A 4 t transfer cart has a clamping slot along the middle of its 8 mm deck. This part lies under the slot, guides the heads of M12 T-bolts and supports the cut deck. Positions are from the cart's middle.

- Slot 14 mm wide, from 220 to 1,955 mm either way. Bolt heads drop in through 34 mm square openings centred at 1,955.
- It fits between two end beams whose inner faces are 3,966 mm apart. They will be notched to its inside, so that bolts can also enter from the ends.
- Cross members carry it, with their tops 38 mm below the deck. The gaps on either side of the middle one are 405 mm; the last ones, to the end beams, are 519 mm.
- Worst load: 29 N/mm over the first 275 mm of each gap beside the middle cross member.
- Two crosswise tracks butt against its sides at the middle.
- Welded in place; indoor, dusty.
- 50 a year.

A slot weakens the deck just where a load may stand, so the track has to be a beam as well as a guide. I use a channel with its legs up against the deck, one on either side of the slot. A 50 x 38 x 5 section fills the 38 mm down to the cross members. As drawn it is 40 mm wide inside, 3 mm more on each side than the 34 mm openings, and 33 mm deep. The legs of a rolled U 50 x 38 taper and are 7 mm thick on average, not 5, so the real bar leaves about 36 mm. The head of an M12 T-bolt is 22 mm wide and still slides freely.

Taken as simply supported, with no help from the deck, the worst load gives 480 N m. The section modulus is 3.3 cm3 as drawn, so the stress is 145 MPa; the rolled bar, with its thicker legs, has 3.75 cm3 and comes to 128 MPa. S355 yields at more than twice that.

The piece is sawn to 3,966 mm and needs no other work. Both ends stay open for the bolts.

CAD program (OpenSCAD, mm):

```openscad
// Long track. z runs along the cart from its middle, y up from the track's underside.

$fn = 96;

deck_l = 4000;
overhang = 12;
end_y = deck_l / 2 - overhang;
edge_t = 5;
track = [50, 38, 5];  // channel under each slot: back, legs, wall
long_track_l = 2 * (end_y - edge_t);

// A rolled channel.
module channel(back, legs, wall) {
    polygon([
        [-back / 2, 0],
        [back / 2, 0],
        [back / 2, legs],
        [back / 2 - wall, legs],
        [back / 2 - wall, wall],
        [wall - back / 2, wall],
        [wall - back / 2, legs],
        [-back / 2, legs]
    ]);
}

linear_extrude(height = long_track_l, center = true)
    channel(track[0], track[1], track[2]);
```
